Wires run through the middle of a robot joint, inside a motor shaft that spins at up to 2,500 rpm. A tube has to keep the two apart.

Datum is the front end of the output hub, z = 0. The tube is held in the hub's 20 mm bore, from z 0 to 32, and turns slowly with it. The motor shaft's bore is 22 mm and ends at z 120. A rubber seal, 20 × 26 × 4, is pressed into the front of that shaft at z 39.8 to 43.8; its lip, 19.2 mm across when free, runs on the tube and holds back the gear's grease. Behind the shaft comes a circuit board with a 22 mm hole, whose far face is at z 124.1; the wires must be guarded up to there.

The bundle is 8 mm thick, twists by up to 200° each way, and may pull sideways with 10 N at the far end. Plastic bushes will round both ends. Make 2,000 a year.

The seal decides the material. Its lip rubs at π × 0.02 m × 2,500 / 60 = 2.6 m/s, which calls for a hard, smooth surface. Stainless 420 can be hardened and ground, and needs no plating. I turn it from tube stock, so little is bored away.

The outside is 19.94 mm, which leaves 0.03 mm all round for adhesive in the hub, over 32 mm of length. The bore is 18 mm: ample for an 8 mm bundle to twist freely, with a wall of 0.97 mm. At 124.1 mm long the tube ends level with the board's far face.

Some 92 mm stand free beyond the hub. The 10 N pull bends that end by about 0.005 mm, against a gap of 1.03 mm to the spinning shaft, so no second support is needed. A slim chamfer at the front end leads the tube into the hub. The one at the rear end, which has to pass through the seal's lip, is 0.5 mm deep and 1.5 mm long. It brings the end down to 18.94 mm, 0.26 mm less than the free lip, and leaves 0.47 mm of wall there. A chamfer as slim as the front one would narrow the end only to 19.54 mm, 0.34 mm more than the free lip, which would catch on the edge and could be cut.

CAD program (FreeCAD, mm):

```python
"""Cable tube 32."""

import FreeCAD as App
import Part
from FreeCAD import Vector

GLUE = 0.06  # play of a bonded seat
LEAD = 0.5
LIP_LEAD = (0.5, 1.5)  # depth and length of the rear chamfer, which opens the seal's lip
BOARD = 1.6
MOTOR_FRONT = 11
WINDING = 4
END_PLATE = 7
WINDING_AIR = 2
SENSOR_RELIEF = 1
RING_Z = (0.5, 5)
READ_GAP = 1.5
READ_HEAD = (6, 5, 1)
POST = RING_Z[1] + READ_GAP + READ_HEAD[2]

bearing = (60, 90, 13)  # crossed roller: bore, outside, width
sensor = (90, 9, 33, 5, 2)  # outside, thickness, windows' middle radius, their width, rib
cup = (82, 22, 32, 52, 3.5)  # outside, length, bore, boss, its thickness
motor = (80, 20, 54, 34, 1.8)  # outside, stack, rotor outside, rotor bore, N m
tube = (20, 18)  # outside, bore
brake = (13, 1.9, 20)  # thickness, N m, screw length

bearing_z = sensor[1] + 6
shoulder_z = bearing_z + bearing[2]
cup_z = shoulder_z + 3
motor_z = cup_z + cup[1]
room_z = motor_z + MOTOR_FRONT
stack_z = room_z + WINDING_AIR + WINDING
plate_z = stack_z + motor[1] + WINDING + WINDING_AIR
brake_z = plate_z + END_PLATE
head_z = brake_z + brake[0]
tube_z = (SENSOR_RELIEF, head_z + POST + BOARD)


def half_section(outline):
    """The face of (radius, z) corners that is revolved about Z."""
    points = [Vector(x, 0, z) for x, z in outline]
    return Part.Face(Part.makePolygon(points + points[:1]))


def turned(outline):
    return half_section(outline).revolve(Vector(0, 0, 0), Vector(0, 0, 1), 360)


def cable_tube_shape(under=GLUE):
    r, inside, (front, rear) = (tube[0] - under) / 2, tube[1] / 2, tube_z
    return [(inside, front), (r - 0.2, front), (r, front + LEAD), (r, rear - LIP_LEAD[1]), (r - LIP_LEAD[0], rear), (inside, rear)]


def make_cable_tube():
    """It is bonded in the hub, turns with the output and keeps the wires off the rotor shaft. The seal in that shaft runs on it, so it is hardened and ground.
    The hub's front end, the brief's datum, lies at z = 1 here."""
    return turned(cable_tube_shape())


result = make_cable_tube()
Part.show(result)
```
